- Lets a fitter grease a moving carriage's screw nut and guide block from one side, by hand gun.
- Datums: the middle of the carriage's length (x 0), its side face, and the machine plate (z 0).
- Carriage side: M3 threads at x ±15.5, z 58.
- A sensor flag, 17 wide, is screwed to the same face at x 0 and runs down past the bar. With its screw heads it stands 3.7 out.
- Two M6 nipples face outward, at x ±26, z 63.
- Two M4 tube fittings, one screwed in along x at each end, x ±34, 5 out from the carriage, z 63. One feeds the nut, the other the guide block.
- Room: the carriage's side face starts at z 53, and fixtures overhang at z 72.
- Grease at about 5 bar. 300 a year.

Two separate grease ways, one for each half, keep this simple. A nipple's hole goes in 9.5 mm from the outer face. The port from the nearer end is drilled 8 mm and meets it on the nipple's axis. There is no long cross-drilling and nothing to plug, and each point gets all the grease pumped into its own nipple.

The bar is milled from 6061-T6, 68 mm long, 13 mm deep and from z 53 to z 69. It starts level with the lower edge of the carriage's side and stays 3 mm under a fixture.

An 18 mm wide notch, 9 mm deep, straddles the flag and its screw heads. The bar comes off without disturbing the sensor setting, and 4 mm of wall still joins its halves.

Two M3 screws hold it, one on each side of the notch. Their heads are sunk 5.5 mm, so nothing but the nipples stands out of the face.

CAD program (FreeCAD, mm):

```python
"""Grease bar. Each nipple feeds the port in the nearer end.

y 0 is the middle of the carriage's width: its side face lies at y -34, and the bar's outer face at y -47.
"""

import FreeCAD as App
import Part
from FreeCAD import Vector

TAP_DRILL = {3: 2.5, 4: 3.3, 5: 4.2, 6: 5, 8: 7}
CLEAR = {3: 3.4, 4: 4.5}
COUNTERBORE = {3: 6, 4: 7.5}
CARRIAGE_L = 68
CARRIAGE_W = 68
WING_Z = 53
SIDE_SCREW_Z = 58
BAR_SCREW_XS = (-15.5, 15.5)
BAR_W, BAR_TOP = 13, 69
BAR_NOTCH_L, BAR_NOTCH_W, BAR_NOTCH_R = 18, 9, 3.5
BAR_SINK = 5.5
NIPPLE_XS = (-26, 26)
PORT_Y = -39
PORT_Z = 63
NIPPLE_THREAD, NIPPLE_DRILL, PORT_THREAD = 6, 9.5, 4.5
TO_PX = Vector(1, 0, 0)
TO_NX = Vector(-1, 0, 0)
TO_NY = Vector(0, -1, 0)


def drilled(d, depth, spot, way):
    """A hole down from a spot on the face that looks the given way."""
    return Part.makeCylinder(d / 2, depth, spot, way * -1)


back, end = -CARRIAGE_W / 2, CARRIAGE_L / 2
height = BAR_TOP - WING_Z
bar = Part.makeBox(CARRIAGE_L, BAR_W, height, Vector(-end, back - BAR_W, WING_Z))
notch = Part.makeBox(BAR_NOTCH_L, 2 * BAR_NOTCH_W, height, Vector(-BAR_NOTCH_L / 2, back - BAR_NOTCH_W, WING_Z))
uprights = [e for e in notch.Edges if e.BoundBox.ZLength > height / 2]
bar = bar.cut(notch.makeFillet(BAR_NOTCH_R, uprights))

for x in BAR_SCREW_XS:
    spot = Vector(x, back - BAR_W, SIDE_SCREW_Z)
    bar = bar.cut(drilled(CLEAR[3], BAR_W, spot, TO_NY))
    bar = bar.cut(drilled(COUNTERBORE[3], BAR_SINK, spot, TO_NY))
for x in NIPPLE_XS:
    spot = Vector(x, back - BAR_W, PORT_Z)
    bar = bar.cut(drilled(6, NIPPLE_THREAD, spot, TO_NY))
    bar = bar.cut(drilled(TAP_DRILL[6], NIPPLE_DRILL, spot, TO_NY))
for x, way in ((-end, TO_NX), (end, TO_PX)):
    spot = Vector(x, PORT_Y, PORT_Z)
    bar = bar.cut(drilled(4, PORT_THREAD, spot, way))
    bar = bar.cut(drilled(TAP_DRILL[4], end - NIPPLE_XS[1], spot, way))

result = bar.removeSplitter()
Part.show(result)
```
